- Connects an air piston to the closing disc of a vacuum valve. Heights start at its foot.
- Foot: stands in an 18 mm socket of the stainless disc, 4 mm deep, and is welded there.
- Guide: a lined bush of 18 mm bore, from 101.7 to 121.7 mm, then a 17.8 x 2.4 mm rod seal. Both are pushed on from the free end. Stroke 25 mm, 2 million cycles, in air.
- Piston: rests at 129.2 mm; hub 6 mm thick with a 13 mm bore. A 12.5 x 1.5 mm O-ring, a washer (13 mm bore, 2.5 mm thick) and an M12 x 1.25 nut follow. The washer must be centred.
- Nothing may stand higher than 150.7 mm.
- Pull up to 5,320 N; nut preload 11 kN at 22 N·m. That torque must not reach the disc, whose bellows cannot bear twist.
- At assembly a spring is wound down 59 mm, to about 1,360 N, from the free end.
- Need: 2,000 a year.

Because the foot is welded to stainless steel and the shank slides, this is a 304 bar, turned from both ends and ground to 17.97 mm at Ra 0.4.

- A 20° cone, 2 mm long, leads the shank into bush and seal. It ends in the shoulder for the piston.
- The 12.95 mm journal runs on past the 6 mm hub into the washer and centres it over the O-ring.
- A full-round relief, 10.2 mm across, ends the M12 thread without a sharp corner.
- A 6 mm hexagon socket lets a key hold the stem while the nut is tightened, so no torque passes to the bellows.
- Below it, an M5 thread takes a draw rod for winding the spring down.
- The M5 hole passes the relief and leaves 62 mm² there. The preload gives 11,000 / 62 = 177 MPa. About half of the 22 N·m also twists this section, whose torsional modulus is 196 mm³: 11,000 N·mm / 196 = 56 MPa, and together √(177² + 3 × 56²) = 202 MPa. The yield of annealed 304 is 205 MPa, and a share of the piston's pull goes past it: a fifth of the pull makes 217 MPa. Annealed bar is thus too weak. The stem must be made from cold-drawn 304 with a yield of at least 350 MPa, which would bear even the whole pull on top of the preload (280 MPa). The torque must still be controlled and the joint tested.
- The end lies at 149.7 mm, 1 mm under the limit.

CAD program (CadQuery, mm):

```python
"""Stem."""

from math import cos, radians, sqrt, tan
import cadquery as cq

EDGE = 0.5  # usual chamfer
LEAD = tan(radians(20))  # slope of the lead-ins that seals pass
BODY_L = 148
SEAT_Z = 16
POCKET_Z = 8
STEM_SOCKET = 4
SEAM = 0.2
BONNET_Z = BODY_L + SEAM
FLOOR_Z = 0
BUSH_BORE = 18
PISTON_Z = FLOOR_Z + 1  # over the seam when shut: clear of the floor, so that the seat takes the spring
PISTON_T = 20.5
HUB_BORE = 13
HUB_T = 6
GLAND_LEAD = 0.3
STEM_Z = SEAT_Z + POCKET_Z - STEM_SOCKET
STEM_D, STEM_LEAD, JOURNAL_D = BUSH_BORE - 0.03, 2, HUB_BORE - 0.05
SHOULDER_Z = BONNET_Z + PISTON_Z - STEM_Z
STEM_THREAD = 12
STEM_L = SHOULDER_Z + PISTON_T
STEM_RELIEF_D, STEM_RELIEF_W = 10.2, 2  # full round
RELIEF_Z = SHOULDER_Z + HUB_T + 1.6  # the journal runs on into the washer and centres it over the gland
THREAD_Z = RELIEF_Z + STEM_RELIEF_W
KEY_AF, KEY_DEEP, KEY_PILOT_D, KEY_PILOT_DEEP = 6, 4.5, 6.2, 5.5  # a hexagon key holds the stem against the nut
DRAW_TAPPED, DRAW_DRILLED = 12, 14.5  # M5 for the draw rod that winds the spring in and lets it down
M5 = 5
M5_CORE = 4.2

# the relief's round, where it meets the thread's diameter
groove_z = (RELIEF_Z + THREAD_Z) / 2
groove_half = sqrt((STEM_RELIEF_W / 2) ** 2 - ((STEM_RELIEF_D + STEM_RELIEF_W - STEM_THREAD) / 2) ** 2)

top = cq.Workplane("XY", origin=(0, 0, STEM_L))

stem = (
    cq.Workplane("XZ")
    .moveTo(0, 0)
    .lineTo(STEM_D / 2 - EDGE, 0)
    .lineTo(STEM_D / 2, EDGE)
    .lineTo(STEM_D / 2, SHOULDER_Z - STEM_LEAD)
    .lineTo(STEM_D / 2 - STEM_LEAD * LEAD, SHOULDER_Z)
    .lineTo(JOURNAL_D / 2, SHOULDER_Z)
    .lineTo(JOURNAL_D / 2, RELIEF_Z - GLAND_LEAD)
    .lineTo(JOURNAL_D / 2 - GLAND_LEAD, RELIEF_Z)
    .lineTo(STEM_THREAD / 2, RELIEF_Z)
    .lineTo(STEM_THREAD / 2, groove_z - groove_half)
    .threePointArc((STEM_RELIEF_D / 2, groove_z), (STEM_THREAD / 2, groove_z + groove_half))
    .lineTo(STEM_THREAD / 2, STEM_L - 2 * EDGE)
    .lineTo(STEM_THREAD / 2 - 2 * EDGE, STEM_L)
    .lineTo(0, STEM_L)
    .close()
    .revolve(360, (0, 0, 0), (0, 1, 0))
    .copyWorkplane(top)
    .cboreHole(M5_CORE, M5, DRAW_TAPPED, DRAW_DRILLED)
    .copyWorkplane(top)
    .hole(KEY_PILOT_D, KEY_PILOT_DEEP)
    .copyWorkplane(top)
    .polygon(6, KEY_AF / cos(radians(30)))
    .cutBlind(-KEY_DEEP)
)

result = stem
```
